Between a truck's drive motor and its wheel, this gear takes the motor's torque onto a countershaft at 1/5.4 of the speed. From the face of the shaft's roller bearing, against whose inner ring (24.4 mm across) it sits, a circlip holds it at 20 mm; the shaft is 16.03 mm, with a 5 mm key standing 2 mm proud from 1 to 19 mm, and the motor's pinion (15 teeth, module 1, 20°, shift +0.45) lies 48 mm away with teeth from 5 to 21 mm. Two opposite screws, 25 mm off the shaft's axis, with 13.6 mm flanges and heads up to 3.4 mm from the bearing face, are put in after the gear; the room is 85 mm across and starts at 4 mm. Torque is 22.7 N m rated and 56.6 N m peak, both ways, at 500 rpm in grease; 1,000 a year.

Ratio and centres fix 81 teeth. A shift of -0.45 offsets the pinion's, so the pair keeps its 48 mm, and the 82.1 mm tip circle clears the room by 1.4 mm all round.

- The gear is hobbed from 16MnCr5 and case hardened, because its small module carries 56.6 / 0.0405 = 1,400 N at the peak. The bore is ground afterwards and pressed on the shaft.
- The toothed disc is 14 mm wide and starts 6 mm from the bearing, clear of the screw heads. A 28 mm hub fills that distance, so the bore supports the whole key. Its end is chamfered to 24 mm, so that it touches the bearing's inner ring alone.
- The key is heavily loaded: 56.6 / 0.008 = 7.1 kN on 2 × 13 mm is 272 MPa at the peak. The press fit takes a share.
- Six 15 mm holes let the screws and their key through at every sixth of a turn. They leave 6.3 mm under the tooth roots.

The model, in CadQuery:

```python
"""Intermediate gear. z = 0 is its face at the circlip; the bearing's face is at z = 20.

GEAR_Z and PINION_BEARING_Z are stations along the drive's axis; only their differences count here.
"""

from math import acos, cos, degrees, pi, radians, sin, tan
import cadquery as cq

PRESSURE_ANGLE = 20
SHIFT = 0.45
BACKLASH = 0.08
FAST_MODULE = 1
GEAR_TEETH = 81
PINION_BEARING_Z = -58
KEEPER_R = 25
GEAR_Z, GEAR_HUB_D, GEAR_BORE, GEAR_HOLES, GEAR_HOLE_D = (-78, -64), 28, 16, 6, 15  # the keeper screws go in through these holes
GEAR_KEY = (5, 18, 3, 2.3)
GEAR_TIP_D = FAST_MODULE * (GEAR_TEETH + 2 - 2 * SHIFT)
GEAR_FACE, GEAR_L = GEAR_Z[1] - GEAR_Z[0], PINION_BEARING_Z - GEAR_Z[0]


def polar(r, angle):
    return r * cos(radians(angle)), r * sin(radians(angle))


def tooth_flank(module, teeth, shift, thinning, root_d, tip_d, steps=6):
    """Points (radius, degrees from the tooth's middle) of an involute flank, from root to tip."""
    involute = lambda a: tan(a) - a
    alpha = radians(PRESSURE_ANGLE)
    base = module * teeth / 2 * cos(alpha)
    half = (module * (pi / 2 + 2 * shift * tan(alpha)) - thinning) / (module * teeth) + involute(alpha)
    first = max(base, root_d / 2)
    radii = [first + (tip_d / 2 - first) * (k / steps) ** 1.5 for k in range(steps + 1)]
    return [(r, degrees(half - involute(acos(base / r)))) for r in radii]


def toothed(module, teeth, shift, tip_d, thinning=BACKLASH):
    """The outline of a spur gear, with one tooth on +x."""
    root_d = module * (teeth - 2.5 + 2 * shift)
    flank, step = tooth_flank(module, teeth, shift, thinning, root_d, tip_d), 360 / teeth
    foot = flank[0][1]
    outline = cq.Workplane("XY").moveTo(*polar(root_d / 2, -foot))
    for k in range(teeth):
        rising, falling = ([polar(r, k * step + side * a) for r, a in flank] for side in (-1, 1))
        outline = (
            outline.spline(rising[1:], includeCurrent=True)
            .threePointArc(polar(tip_d / 2, k * step), falling[-1])
            .spline(falling[-2::-1], includeCurrent=True)
            .threePointArc(polar(root_d / 2, (k + 0.5) * step), polar(root_d / 2, (k + 1) * step - foot))
        )
    return outline.close()


blank = cq.Workplane("XY").circle(GEAR_TIP_D / 2).extrude(GEAR_FACE).edges("%CIRCLE").chamfer(0.5)

# the teeth are drawn a little too long, and the blank trims their tips
gear = (
    toothed(FAST_MODULE, GEAR_TEETH, -SHIFT, tip_d=FAST_MODULE * (GEAR_TEETH + 2.1 - 2 * SHIFT))
    .extrude(GEAR_FACE)
    .intersect(blank)
)

# hub and bore
hub = cq.Workplane("XY").circle(GEAR_HUB_D / 2).extrude(GEAR_L).faces(">Z").edges().chamfer(2)
gear = gear.union(hub).cut(cq.Workplane("XY").circle(GEAR_BORE / 2).extrude(GEAR_L))
gear = gear.faces("<Z").edges(cq.selectors.RadiusNthSelector(0)).chamfer(0.3)
gear = gear.faces(">Z").edges(cq.selectors.RadiusNthSelector(0)).chamfer(0.8)

keyway = cq.Workplane("XY").box(GEAR_BORE / 2 + GEAR_KEY[3], GEAR_KEY[0], GEAR_L, centered=(False, True, False))
holes = (
    cq.Workplane("XY")
    .polarArray(KEEPER_R, 180 / GEAR_HOLES, 360, GEAR_HOLES)
    .circle(GEAR_HOLE_D / 2)
    .extrude(GEAR_FACE)
)

result = gear.cut(keyway).cut(holes)
```
